Two toothed-belt pulleys in a robot's forearm each have one open side, where the belt could run off. A ring has to close it.

- Each pulley offers a seat 36 mm across beside its teeth. A lip at the end of the seat, 0.5 mm thick, is rolled outward to hold the ring; 1.5 mm is left for the ring itself.
- The pulleys measure 41.3 and 47.0 mm over their teeth. One ring must suit both.
- The belt is 6 mm wide, and its back stands 1.4 mm above the teeth.
- The belt may lean lightly on the ring, at up to about 3,600 rpm, and must not be cut by it.
- The trough round the pulleys is 82 mm across.
- Two per robot, 800 a year.

The larger pulley sets the outside. A ring 52 mm across stands 2.5 mm above its teeth, so it covers the belt's 1.4 mm back with 1.1 mm to spare. On the smaller pulley it simply stands higher, and one size serves both.

The belt's side force is small, so 1.5 mm of aluminium 6061 is enough and fills the space under the lip. The bore is 36.1 mm, an easy fit on the 36 mm seat, since the rolled lip does the holding.

On the belt's side the face falls back 0.3 mm over its outer 2 mm. On the larger pulley, a belt that wanders meets that slope and not a sharp rim. The ring is turned on the end of a tube and parted off, which wastes little metal, then tumbled to take off the burrs.

The model, in build123d:

```python
"""Pulley flange."""

import math
from functools import cache
from typing import NamedTuple
from build123d import *

LEAD_IN = 0.5  # chamfer at the mouth of every seat
C = -LEAD_IN  # the same chamfer, as a corner of a profile


class Via(NamedTuple):
    """Between two corners of an outline: the side is an arc through this point."""

    u: float
    v: float


def outline(corners):
    """A sketch through corners (u, v, edge): a positive edge is a radius, a negative one a chamfer."""
    ends = [(k, c) for k, c in enumerate(corners) if not isinstance(c, Via)]
    with BuildSketch() as sketch:
        with BuildLine():
            for (k, a), (_, b) in zip(ends, ends[1:] + ends[:1]):
                via = corners[(k + 1) % len(corners)]
                if isinstance(via, Via):
                    ThreePointArc(a[:2], tuple(via), b[:2])
                else:
                    Line(a[:2], b[:2])
        make_face()
        for _, (u, v, *edge) in ends:
            if edge and edge[0]:
                corner = sketch.vertices().sort_by_distance((u, v, 0))[0]
                (fillet if edge[0] > 0 else chamfer)(corner, abs(edge[0]))
    return sketch.sketch


def turned(profile, axis="Z", centre=(0, 0)):
    """A profile of (radius, place along the axis) revolved about an axis through centre."""
    plane, line, origin = {"X": (Plane.YX, Axis.X, (0, *centre)), "Y": (Plane.XY, Axis.Y, (centre[0], 0, centre[1])), "Z": (Plane.XZ, Axis.Z, (*centre, 0))}[axis]
    with BuildPart() as body:
        revolve(plane.location * outline(profile), axis=line)
    return Pos(origin) * body.part


BELT_PITCH = 3
J6_TEETH = 50
PULLEY_RIM = 2.5
PULLEY_FLANGE_T = 1.5
PULLEY_FLARE = 0.3
PULLEY_SEAT = 36
PULLEY_RING_BORE = PULLEY_SEAT + 0.1


def pulley_r(teeth):
    return teeth * BELT_PITCH / math.pi / 2 - 0.38


def pulley_flange(teeth, face, way):
    """The corners of a flange that stands on that side of the teeth, from its back to its face."""
    r = pulley_r(teeth)
    return [(r + PULLEY_RIM, face + way * PULLEY_FLANGE_T), (r + PULLEY_RIM, face + way * PULLEY_FLARE), (r + 0.5, face)]


PULLEY_RING_PROFILE = [(PULLEY_RING_BORE / 2, PULLEY_FLANGE_T), *pulley_flange(J6_TEETH, 0, 1), (PULLEY_RING_BORE / 2, 0, C)]  # one size serves both pulleys


@cache
def make_pulley_flange():
    with BuildPart() as ring:
        add(turned(PULLEY_RING_PROFILE))
    return ring.part


result = make_pulley_flange()
```
